This leg of a polished tea cart joins cabinet, shelf, push handle and caster, in full view. One per cart, 120 a year, indoors.

Datum: leg axis and ground; x to the handle, y to the cart's middle. Neighbours meet faces 15 mm from the axis.
- Top at 703, foot at 117.
- End panel on the y face, from 423 up; tongue 7 thick, 6 long, x 2 to 9, from 435 up.
- 6 mm dowels, 12 deep. Front face (y, z): (7, 694), (−4, 694), (8, 210.5), (−5, 210.5), (−5, 191), (−5, 173). y face (x, z): (1.5, 199), (1.5, 177).
- 8 mm dowels, 20 deep, rear face: y −1, z 683 and 647.
- Flush catch plate, front face: 32 × 12 × 2, centre y −1.2, z 624.5; 12 mm lip to the outer face; screws 10 above and below.
- Caster socket 15 × 40 in the foot; its stem reaches 43.
- Loads: 200 N knock at z 39; 25 N sway between 224 and 423.

The neighbours need flat faces at the top and bottom but leave 224 to 423 mm free. I use 30 mm square mahogany, grain upright, and turn a baluster from 238 to 409 mm. Its necks are 16 mm thick. At the lower one, 59 mm from the middle of the free length, the sway gives 25 × 59/402 = 3.7 MPa.

The socket decides the foot. Its 15 mm bore leaves 7.5 mm of wood at each side. The knock acts 98 mm below the socket's middle and presses the wood with 6 × 200 × 98/(15 × 40²) + 200/(15 × 40) = 5.2 MPa; mahogany crushes across the grain at about 7.5. The bore is 45 mm deep, which clears the stem and ends below the lowest dowel hole.

The panel's groove is 7.2 mm wide and 6.5 deep. It runs out at the top and ends round at 425 mm, as the router leaves it. Dowel holes are 1 mm deeper than the dowels, for glue. The catch plate gets a 2 mm recess, open to the outer face. Long edges are rounded to 2 mm.

CAD program (FreeCAD, mm):

```python
"""Left rear leg."""

import math

import FreeCAD as App
import Part
from FreeCAD import Vector

FRONT, REAR = LEFT, RIGHT = (-1, 1)
BOARD = 15  # mahogany-faced plywood
FIT, GLUE = 0.2, 0.1  # play of tongues, and of round tenons and dowels
LEG, LEG_EDGE, LEG_X, LEG_Y = 30, 2, 313, 185
FOOT_Z = {FRONT: 200, REAR: 117}
SHELF_Z, FLOOR_Z, TOP_Z = 203, 427, 703  # undersides
QUIRK = 1.5  # radius in the vees between turned beads
BALUSTER = [(22, 238), (12, 241, QUIRK), (14, 244, 2), (14, 247, 2), (12, 249, QUIRK), (14, 251, 2), (14, 257, 6), (8, 261, 5),
            (8, 268, 4), (13.5, 271, 3.5), (13.5, 276, 3.5), (8.5, 278.5, QUIRK), (14.5, 298, 85), (8, 345, 150), (8, 361, 3),
            (13, 363.5, 3), (13, 368, 3), (9, 370, QUIRK), (16, 378, 11), (8.5, 394, 3), (14, 397, 3.5), (14, 401.5, 3),
            (12, 404.5, QUIRK), (22, 409)]
PANEL_X, PANEL_H = 307, 280  # inner face of end panels and apron
TONGUE = 7
TONGUE_L = 6
FLOOR_Y = 177
NOTCH = 0.5  # room at a board's edge, in a notch, groove or rebate
RAIL_Y = 184
RAIL_T = 12
LEG_GROOVE = PANEL_H - 2
TOP_RAIL_H = 18
DOWEL, DOWEL_IN = 6, 12
TOP_DOWELS = [(y, TOP_Z - TOP_RAIL_H / 2) for y in (178, 189)]  # (y, z)
SHELF_DOWEL, RAIL_DOWEL = (177, SHELF_Z + BOARD / 2), (RAIL_Y + RAIL_T / 2, SHELF_Z + BOARD / 2)
SCROLL_DOWELS, APRON_DOWELS = (-12, -30), (-4, -26)  # below the shelf
ARM_Y, ARM_T = 175, 22
ARM_DOWEL = 8
ARM_DOWEL_IN = 20
ARM_DOWELS = (-20, -56)
FLAP_GAP = 1
DECK_Z = FLOOR_Z + BOARD
HINGE_T = 2
HINGE_Y, HINGE_Z = FLOOR_Y + FLAP_GAP / 2, DECK_Z + HINGE_T
CATCH_Y = 180
STRIKE_L = 32
STRIKE_W = 12
STRIKE_SCREWS = (-10, 10)
STRIKE_DRAW = 0.8  # set in, so that the ball draws the flap against its stop
STRIKE_Y, STRIKE_Z = HINGE_Y + HINGE_T + BOARD / 2 - STRIKE_DRAW, HINGE_Z + FLAP_GAP / 2 + CATCH_Y
STRIKE_LIP = LEG_Y + LEG / 2 - STRIKE_Y
SHEET = 2
BUSH_D = 15
BUSH_L = 40
CLIP_END = 3.5
HINGE_SCREW = (3, 12)


def outline(corners):
    """Closed profile, with every corner but the first and last rounded."""
    points = [Vector(c[0], 0, c[1]) for c in corners]
    edges = []
    last = points[0]
    for before, p, after, corner in zip(points, points[1:], points[2:], corners[1:]):
        radius = corner[2]
        u, v = (before - p).normalize(), (after - p).normalize()
        half = u.getAngle(v) / 2
        tangent = radius / math.tan(half)
        start, end_point = p + u * tangent, p + v * tangent
        middle = p + (u + v).normalize() * (radius / math.sin(half) - radius)
        edges.append(Part.LineSegment(last, start).toShape())
        edges.append(Part.Arc(start, middle, end_point).toShape())
        last = end_point
    edges.append(Part.LineSegment(last, points[-1]).toShape())
    edges.append(Part.LineSegment(points[-1], points[0]).toShape())
    return Part.Face(Part.Wire(edges))


def upright_slot(centre, across, length, width):
    """Face of a round-ended slot that runs along Z."""
    a, b = centre - across * (width / 2), centre + across * (width / 2)
    up, tip = Vector(0, 0, (length - width) / 2), Vector(0, 0, length / 2)
    curves = [
        Part.Arc(a + up, centre + tip, b + up),
        Part.LineSegment(b + up, b - up),
        Part.Arc(b - up, centre - tip, a - up),
        Part.LineSegment(a - up, a + up),
    ]
    return Part.Face(Part.Wire([c.toShape() for c in curves]))


end = REAR
side = LEFT

piece = Part.makeBox(LEG, LEG, TOP_Z - FOOT_Z[end], Vector(-LEG / 2, -LEG / 2, FOOT_Z[end]))
uprights = [e for e in piece.Edges if abs(e.tangentAt(e.FirstParameter).z) > 0.9]
piece = piece.makeFillet(LEG_EDGE, uprights)
piece = piece.cut(outline(BALUSTER).revolve(Vector(0, 0, 0), Vector(0, 0, 1), 360))

# groove for the end panel
groove = upright_slot(
    Vector(end * (PANEL_X + BOARD - TONGUE / 2 - LEG_X), -side * LEG / 2, TOP_Z),
    Vector(1, 0, 0),
    2 * LEG_GROOVE,
    TONGUE + FIT,
).extrude(Vector(0, side * (TONGUE_L + NOTCH), 0))
piece = piece.cut(groove)

# strike, on the leg's face
strike_origin = Vector(side * LEG / 2, side * (STRIKE_Y - LEG_Y), STRIKE_Z)
inward = Vector(-side, 0, 0)
strike = upright_slot(strike_origin, Vector(0, 1, 0), STRIKE_L + FIT, STRIKE_W + FIT).extrude(inward * SHEET)
lip_y, lip_z = side * (STRIKE_LIP + FIT), (STRIKE_W + FIT) / 2
lip_corners = [(0, -lip_z), (lip_y, -lip_z), (lip_y, lip_z), (0, lip_z), (0, -lip_z)]
lip = Part.Face(Part.makePolygon([strike_origin + Vector(0, y, z) for y, z in lip_corners])).extrude(inward * SHEET)
piece = piece.cut(strike.fuse(lip))

# the screws' tips stay off the floor of their pilot holes
pilots = [
    Part.makeCylinder(
        round(0.7 * HINGE_SCREW[0], 1) / 2,
        HINGE_SCREW[1] - SHEET + 0.5,
        strike_origin + inward * SHEET + Vector(0, 0, u),
        inward,
    )
    for u in STRIKE_SCREWS
]
for hole in pilots:
    piece = piece.cut(hole)

# dowel holes
leg_dowels = [*TOP_DOWELS, SHELF_DOWEL, RAIL_DOWEL] + [(RAIL_DOWEL[0], SHELF_Z + z) for z in SCROLL_DOWELS]
rail_holes = [
    Part.makeCylinder(
        (DOWEL + GLUE) / 2, DOWEL_IN + 1, Vector(-end * LEG / 2, side * (y - LEG_Y), z), Vector(end, 0, 0)
    )
    for y, z in leg_dowels
]
apron_holes = [
    Part.makeCylinder(
        (DOWEL + GLUE) / 2,
        DOWEL_IN + 1,
        Vector(PANEL_X + BOARD / 2 - LEG_X, -side * LEG / 2, SHELF_Z + z),
        Vector(0, side, 0),
    )
    for z in APRON_DOWELS
]
arm_holes = [
    Part.makeCylinder(
        (ARM_DOWEL + GLUE) / 2,
        ARM_DOWEL_IN + 1,
        Vector(LEG / 2, side * (ARM_Y + ARM_T / 2 - LEG_Y), TOP_Z + z),
        Vector(-1, 0, 0),
    )
    for z in ARM_DOWELS
]
for hole in rail_holes + apron_holes + arm_holes:
    piece = piece.cut(hole)

# bush in the foot
bush_hole = Part.makeCylinder(BUSH_D / 2, BUSH_L + CLIP_END + 1.5, Vector(0, 0, FOOT_Z[end]))
piece = piece.cut(bush_hole)

result = piece.removeSplitter()
Part.show(result)
```
